A forklift's mast rocks on two pins low in the frame. This part, one per side, ties the mast to its pin. All sizes are from the pin's axis.

- Pin 35 mm, in a pressed-in bush 35 × 39 × 30 mm that must not creep out on one side.
- The frame holds the pin on both sides of a 42 mm gap; the part swings in that gap, 7° forward and 6° back.
- Mast: a cross plate with its flat rear face 42 mm ahead, reaching 115 mm down, and a shelf with its underside 111 mm above.
- A drive motor's case begins 69 mm behind.
- Load: up to 35 kN from the pin, pushing forward and up.
- Road dirt, no regular greasing.
- 400 a year.

The pin pushes forward and up, and steel stands in both directions: the cross plate ahead and the shelf above. A flat lug welded into that corner carries the force mostly in compression.

It is plasma cut from 38.1 mm S355, which leaves about 2 mm on each side in the 42 mm gap. The bush then bears 35 kN / (35 × 30) = 33 MPa.

The 39 mm seat is bored from one face and stops at a 4 mm shoulder, where the hole narrows to 36 mm. The bush is pressed up to it and sits centred in the thickness. A 1 mm lead-in starts it straight.

The rear edge lies 42 mm behind the axis with 40 mm corners. That leaves 22 mm of steel behind the bush and 27 mm to the motor. The front edge runs 75 mm below the axis, for a long weld on the cross plate.

The model, in FreeCAD:

```python
"""Mast lug, with the mast upright. The origin is at floor level below the front axle, in the middle of the lug's thickness; x points to the rear, z up. The pin's axis is at PIVOT."""

import FreeCAD as App
import Part
from FreeCAD import Vector

T19 = 19.05
T38 = 38.1
LEAD_IN = 1  # chamfer at the mouth of a seat
TYRE_R = 228.5
PIVOT = (-48, TYRE_R)  # mast pivot
PIVOT_D = 35
PIVOT_BUSH = (39, 30)
RAIL = (127, 57.15)
RAIL_X = -241
RAIL_GAP = 5
RAIL_BACK = RAIL_X + RAIL[0]
SHELF_Z = 340
WEB_X = RAIL_BACK + RAIL_GAP

x, z = PIVOT
corners = [(WEB_X + T19, z - 75), (x + 42, z - 32), (x + 42, z + 32), (x, SHELF_Z), (WEB_X + T19, SHELF_Z)]
points = [Vector(u, T38 / 2, v) for u, v in corners]
lug = Part.Face(Part.makePolygon(points + points[:1])).extrude(Vector(0, -T38, 0))

# the two edges across the thickness at the rear
rear = [e for e in lug.Edges if abs(e.CenterOfMass.x - (x + 42)) < 1e-4 and abs(e.CenterOfMass.y) < 1e-4]
lug = lug.makeFillet(40, rear)

mouth = Vector(x, -T38 / 2, z)
inward = Vector(0, 1, 0)
lug = lug.cut(Part.makeCylinder((PIVOT_D + 1) / 2, T38, mouth, inward))
lug = lug.cut(Part.makeCylinder(PIVOT_BUSH[0] / 2, (T38 + PIVOT_BUSH[1]) / 2, mouth, inward))  # the bush is pressed in up to a shoulder
lug = lug.cut(Part.makeCone(PIVOT_BUSH[0] / 2 + LEAD_IN, PIVOT_BUSH[0] / 2 - 1, LEAD_IN + 1, mouth, inward))

result = lug
Part.show(result)
```
